- Holds a welding hose's guide eye away from a robot's forearm.
- Heights are from the forearm's axis; the rod stands square to it.
- Forearm tube: its surface is at 40 mm, and the rod must not touch it.
- Clamp on the tube: tapped M8 right through, top face at 53 mm. A 4 mm high M8 lock nut sits on it.
- Eye: plastic, tapped M8 from its lower face at 175 mm to the hose's opening at 190.5 mm. Nothing may stand into the opening.
- Load: the hose is tugged sideways with 50 N at 208 mm.
- Spatter, dust and spray.
- 300 a year.

The tug bends the rod most where it leaves the lock nut, at 57 mm. The lever is 208 − 57 = 151 mm, and an M8 thread root has a section modulus of 26.5 mm³: 50 × 151 / 26.5 = 285 MPa. Mild steel yields at 235 MPa. The rod is therefore 42CrMo4, bought as bright 8 mm bar already quenched and tempered, so nothing has to be hardened or straightened here.

It is 149 mm long. It runs from 41 mm, 1 mm off the forearm, to 190 mm, 0.5 mm short of the hose's opening.

Both ends have 19 mm of M8 thread, cut on a lathe. Below, that covers 12 mm in the clamp and the nut, with 3 mm to spare. Above, 15 mm sit in the soft plastic eye. The ends are alike, so it can't be fitted the wrong way round. Blackening gives light rust protection.

The part in build123d (millimetres):

```python
"""Prop rod. z runs up from its lower end, which sits 41 mm from the forearm's axis."""

from build123d import *

LEAD = 0.5  # lead-in chamfer
ROD_D = 8
ROD_FOOT = 41
HOSE_HEIGHT = 208
EYE_BORE = 35


def corners(steps):
    """(radius, z) round a half section that is given as (diameter, z) or (diameter, z, chamfer)."""
    spots, out = [Vector(d / 2, z) for d, z, *_ in steps], []
    for k, (here, step) in enumerate(zip(spots, steps)):
        near = (spots[k - 1], spots[(k + 1) % len(spots)])
        out += [here + (other - here).normalized() * step[2] for other in near] if len(step) > 2 else [here]
    return [(round(p.X, 4), round(p.Y, 4)) for p in out]


def half_section(steps):
    with BuildSketch(Plane.XZ) as sketch:
        Polygon(*corners(steps), align=None)
    return sketch.sketch


def ring(bore, d, z0, z1, edge=0):
    """The half section of a plain ring; edge breaks its outer corners."""
    cut = (edge,) if edge else ()
    return [(bore, z0), (d, z0, *cut), (d, z1, *cut), (bore, z1)]


ROD_LENGTH = HOSE_HEIGHT - EYE_BORE / 2 - 0.5 - ROD_FOOT

with BuildPart() as part:
    revolve(half_section(ring(0, ROD_D, 0, ROD_LENGTH, LEAD)))

result = part.part
```
